Twelve lead-acid cells stand in a tray on a ship's tug, and something has to keep them down when the ship heaves.

- The cells form two rows of six, 221 mm wide and 949 mm long together. Their tops are level.
- M8 tie rods come up from the floor on the bank's long centreline, 505 mm either side of its middle.
- Live terminals, 24 mm across, stand on the cells with their edges 43 mm from that centreline. Keep at least 15 mm from them.
- Above the cells there is 30 mm of height, nuts included.
- Allow 300 N net upward, spread over the bank. The tray's 70 mm sides hold the cells sideways.
- Acid mist and salt air.
- It must lift off for a change of cells.

There are two banks per tug: 24 clamps a year.

One flat strip along the joint between the rows touches all twelve cells and needs only the two rods. I make it 40 mm wide, so its edges stay 23 mm from the terminals, and 1,050 mm long, with a 9 mm hole for each rod.

At 300 N the bending moment in the middle is 40 N m. In 9.53 mm plate that gives 66 MPa, far below S355's yield. It would bow about 7 mm, which I accept, because the cells are still deep in their tray. A folded channel would be stiffer, but would take height or come nearer the terminals.

The strip is laser-cut and drilled, with 8 mm corner radii so that it doesn't catch hands or leads. Paint keeps off the acid mist. Strip and nut together take about 19 mm of the 30 mm above the cells.

The part in FreeCAD (millimetres):

```python
"""Battery clamp."""

import FreeCAD as App
import Part
from FreeCAD import Vector

SIDES = (-1, 1)
T3_8 = 9.53
CLEAR = {4: 4.5, 5: 5.5, 6: 6.6, 8: 9, 10: 11, 12: 13.5, 16: 17.5}
TIE_SPAN = 1010


def grid(centre, span):
    """Two or four places round a centre."""
    return sorted({(centre[0] + i * span[0] / 2, centre[1] + j * span[1] / 2) for i in SIDES for j in SIDES})


length = TIE_SPAN + 40
strip = Part.makeBox(40, length, T3_8, Vector(-20, -length / 2, 0))
corners = [e for e in strip.Edges if e.BoundBox.ZLength > T3_8 / 2]
strip = strip.makeFillet(8, corners)
for x, y in grid((0, 0), (0, TIE_SPAN)):
    strip = strip.cut(Part.makeCylinder(CLEAR[8] / 2, T3_8 + 2, Vector(x, y, -1)))

result = strip
Part.show(result)
```
